This gear splits the drive of a pool cleaner between its right and left sides. Take the face of its toothed rim that looks left as zero, and measure to the right.

An idler of 24 teeth, module 1.2, stands 31.8 mm away, from 0 to 12 mm. The gear must turn at 24/29 of the idler's speed.

The right shaft comes in from the right and ends at 17 mm. It is the gear's only support, and its own bearing housing begins at 37 mm. The left shaft comes in from the left and ends at 10 mm. It turns with the gear but swings by 1.7° about a point at 5.5 mm. Both shafts end in 9 teeth of module 1. The right one's are 11.8 mm across at 37.5 mm, and the left one's 11.6 mm at -0.5 mm; from there both taper toward the shaft's end, by 0.6° a side.

Worst torque is 0.6 N m, in pool water without grease. 60,000 a year.

The ratio and centre distance fix 29 teeth. At 0.6 N m a tooth carries 0.6 / 0.0174 = 34 N, light work for moulded acetal, which also runs in water.

The gear hangs on the right shaft alone, so what matters is that it doesn't rock. I draw its hub out to 36.5 mm, 0.5 mm short of the housing, which gives 19.5 mm of spline on the shaft. That spline tapers as the shaft does, and has only 0.06 mm of clearance all round.

The left spline is 10.5 mm deep and has 0.2 mm all round, so that shaft can swing. A 2 mm web parts the two and stops either shaft from reaching the other.

The hub is 16.8 mm across, which leaves about 2.4 mm over the spline's teeth. A 2.5 mm web carries the rim, to keep the walls even and the teeth round. The mould parts at this web, with a splined pin from each half.

The part in CadQuery (millimetres):

```python
"""Drive gear. Its long hub is splined for the right shaft, and from the other end, with room to swing, for the left one."""

import math
import cadquery as cq

WALL = 2.5
DRAFT = 0.6
WHEEL_MODULE = 1
PINION_TEETH = 9
PINION_SHIFT = 0.4
RIGHT_END_X = 46
LEFT_END_X = 39
MODULE = 1.2
DRIVE_TEETH = 29
SHIFT = 0.3
TRAIN_X = 29
TRAIN_W = 12
DRIVE_HUB_R = 8.4
BARREL_X = 66


def polar(r, degrees):
    return r * math.cos(math.radians(degrees)), r * math.sin(math.radians(degrees))


def disc(r, length, draft=DRAFT, x=0, y=0):
    """A round body standing on z = 0; its wall leans in by the draft on the way up."""
    return cq.Solid.makeCone(r, r - length * math.tan(math.radians(draft)), length, cq.Vector(x, y, 0))


def arc_disc(points, length, draft=DRAFT):
    """The round body whose foot runs through three points."""
    arc = cq.Edge.makeThreePointArc(*(cq.Vector(x, y, 0) for x, y in points))
    centre = arc.arcCenter()
    return disc(arc.radius(), length, draft, centre.x, centre.y)


def downward(shape, start):
    """The body turned to run down from the height start."""
    return shape.mirror("XY").translate(cq.Vector(0, 0, start))


def around(shape, count, first=0.0):
    return [
        shape.rotate(cq.Vector(0, 0, 0), cq.Vector(0, 0, 1), first + 360 * k / count)
        for k in range(count)
    ]


def gear(length, module, teeth, shift=0.0, top=1.0, root=1.25, backlash=0.16, grow=0.0):
    """Involute teeth of 20 degrees, the first on +x, with rounded roots and drafted walls; grow moves the whole outline outward."""
    pitch, angle = module * teeth / 2, math.radians(20)
    base, tip_r, root_r = pitch * math.cos(angle), pitch + module * (top + shift) + grow, pitch - module * (root - shift) + grow
    thick = module * (math.pi / 2 + 2 * shift * math.tan(angle)) - backlash / 2 + 2 * grow / math.cos(angle)

    def flank(r):
        roll = math.acos(min(base / r, 1))
        return math.degrees(thick / 2 / pitch + math.tan(angle) - angle - math.tan(roll) + roll)

    foot_r = root_r + module / 5
    low_r = base if base > foot_r + module / 3 else foot_r

    # One tooth: a wedge up to the flat tip, trimmed by the two round flanks.
    # The wedge's sides are the straight feet of the flanks, or stand clear where there are none.
    slope = math.tan(math.radians(flank(foot_r) * (1 if low_r > foot_r else 1.5)))
    inner, outer = root_r - module, polar(tip_r, flank(tip_r))[0]
    tooth = (
        cq.Workplane("XY")
        .polyline([(inner, -inner * slope), (outer, -outer * slope), (outer, outer * slope), (inner, inner * slope)])
        .close()
        .extrude(length, taper=DRAFT)
    )
    for side in (-1, 1):
        points = [polar(r, side * flank(r)) for r in (low_r, (low_r + tip_r) / 2, tip_r)]
        tooth = tooth.intersect(arc_disc(points, length))

    # The core reaches just past the feet of the teeth, and the rounded roots are cut from it.
    gap = 180 / teeth - flank(foot_r)
    hollow = arc_disc([polar(foot_r, -gap), (root_r, 0), polar(foot_r, gap)], length, -DRAFT)
    core = disc(foot_r + module / 10, length, 0) if False else cq.Solid.makeCylinder(foot_r + module / 10, length)
    return core.cut(*around(hollow, teeth, 180 / teeth)).fuse(*around(tooth.val(), teeth)).clean()


def pinion(length, grow=0.0):
    return gear(length, WHEEL_MODULE, PINION_TEETH, PINION_SHIFT, top=0.85, root=1.5, grow=grow)


def big_gear(length, teeth, shift=-SHIFT, grow=0.0):
    return gear(length, MODULE, teeth, shift, top=0.9, backlash=0.24, grow=grow)


def spur_wheel(teeth, shift, hub_r):
    """A toothed rim on a web in its middle, round a solid hub."""
    depth = TRAIN_W / 2 - WALL / 2
    groove = disc(MODULE * (teeth / 2 - 1.25 + shift) - 2.2, depth).cut(disc(hub_r, depth, -DRAFT))
    half = big_gear(TRAIN_W / 2, teeth, shift)
    return (
        cq.Workplane(obj=half.translate(cq.Vector(0, 0, TRAIN_W / 2)))
        .union(cq.Workplane(obj=downward(half, TRAIN_W / 2)))
        .cut(cq.Workplane(obj=groove))
        .cut(cq.Workplane(obj=downward(groove, TRAIN_W)))
    )


end, web = BARREL_X - 0.5 - TRAIN_X, LEFT_END_X + 0.5 - TRAIN_X
hub = disc(DRIVE_HUB_R, end - TRAIN_W).translate(cq.Vector(0, 0, TRAIN_W))
right_spline = downward(pinion(end - (RIGHT_END_X - 0.1 - TRAIN_X), 0.2), end)
bore = downward(disc(4.4, end - (web + 2)), end)
left_spline = pinion(web, 0.26)

result = (
    spur_wheel(DRIVE_TEETH, SHIFT / 2, DRIVE_HUB_R)
    .union(cq.Workplane(obj=hub))
    .cut(cq.Workplane(obj=right_spline))
    .cut(cq.Workplane(obj=bore))
    .cut(cq.Workplane(obj=left_spline))
)
```
